The tilting tool head of a robot is open at the rear, where its motor is plugged in. A cover must shut that opening.

Origin: the motor's axis in the joint plane, which lies 84 behind the tilt axis; y right, z up.
- Head: outline 147 x 138, from y = -78 to 69, corners R34. Opening 104 square, corners R12, with a cable slot 34 high that runs out to y = -71. M5 threads at (53.4, ±53.4) and (-62.4, ±53.4).
- Sockets and plugs stand 26 out of the joint, from y = -30 to 32 and z = -24 to 24. Their cables come up at y = -64 and turn over to them.
- The head tilts 130° each way between cheeks at y = ±88.5; behind it the wrist is closed 195 from the tilt axis.
- Spray; IP67. Low mass.
- 400 a year.

Plugs and cables fill only a band across the middle, so the cover is a flat flange with a hood over that band, not a deep box. Cast in A356 it stays light at the far end of the arm, and a sand pattern suits this number.

The flange repeats the head's outline and is 8 mm thick. Beside the cable slot the sealing face is only 5 mm wide, and between the opening and the two screw holes on the right only 4. The joint is therefore milled flat and closed with liquid sealant, and needs a leak test.

The hood is 134 × 72 mm with round ends and reaches to y = -78, so the cables can turn inside it. Its walls are 5 mm. It stands 62 out of the joint, which leaves 31 inside above the sockets. With its edge rounded by 18 it sweeps about 147 from the tilt axis, 48 short of the closed wrist.

Four M5 screws in the corners stay clear of the hood.

The model, in FreeCAD:

```python
"""Motor cover. x runs to the rear from the tilt axis, so the joint lies at x = 84; y and z are the brief's."""

import math
import FreeCAD as App
import Part
from FreeCAD import Vector

CLEARANCE = {5: 5.5}


def polar(radius, angle, centre=(0, 0)):
    return (centre[0] + radius * math.cos(math.radians(angle)), centre[1] + radius * math.sin(math.radians(angle)))


def hull(discs, level, inset=0):
    """The outline at x = level that is drawn tight round discs (y, z, radius), which are listed anticlockwise."""
    discs = [(u, v, r - inset) for u, v, r in discs]
    pairs = list(zip(discs, discs[1:] + discs[:1]))
    normals = [math.degrees(math.atan2(b[1] - a[1], b[0] - a[0]) - math.acos((a[2] - b[2]) / math.dist(a[:2], b[:2]))) for a, b in pairs]
    edges = []
    for k, (a, b) in enumerate(pairs):
        sweep = (normals[k] - normals[k - 1]) % 360
        edges.append(Part.Arc(*(Vector(level, *polar(a[2], normals[k] - sweep * f, a)) for f in (1, 0.5, 0))).toShape())
        edges.append(Part.LineSegment(Vector(level, *polar(a[2], normals[k], a)), Vector(level, *polar(b[2], normals[k], b))).toShape())
    return Part.Wire(edges)


TILT_SIDE = [(35, 35, 34), (-44, 35, 34), (-44, -35, 34), (35, -35, 34)]
TILT_BACK = 84
MOTOR_HOOD, MOTOR_HOOD_END = [(20, 0, 36), (-42, 0, 36)], 146
MOTOR_COVER_GRIP = 8
MOTOR_COVER_BOLTS = [polar(26, 45 + 90 * k, corner) for k, corner in enumerate(TILT_SIDE)]


def rim(solid, level):
    return [e for e in solid.Edges if abs(e.CenterOfMass.x - level) < 1e-3]


def crown(discs, steps, edge):
    """A hull that is drawn in from one step to the next: (level, inset). Its far rim is rounded by edge."""
    solid = Part.makeLoft([hull(discs, level, inset) for level, inset in steps], True, True)
    return solid.makeFillet(edge, rim(solid, steps[-1][0]))


flange = Part.Face(hull(TILT_SIDE, TILT_BACK)).extrude(Vector(MOTOR_COVER_GRIP, 0, 0))
flange = flange.makeFillet(2, rim(flange, TILT_BACK + MOTOR_COVER_GRIP))

# The hood's draft is 2 in 60, from its full size at TILT_BACK + 2
hood = crown(MOTOR_HOOD, [(TILT_BACK + 4, 2 * 2 / 60), (MOTOR_HOOD_END, 2)], 18)
hollow = crown(MOTOR_HOOD, [(TILT_BACK - 5, 5), (MOTOR_HOOD_END - 5, 7)], 13)
cover = flange.fuse(hood).removeSplitter().cut(hollow)

# Motor cover screws
holes = [Part.makeCylinder(CLEARANCE[5] / 2, MOTOR_COVER_GRIP + 1, Vector(TILT_BACK - 0.5, y, z), Vector(1, 0, 0)) for y, z in MOTOR_COVER_BOLTS]

result = cover.cut(holes).removeSplitter()
Part.show(result)
```
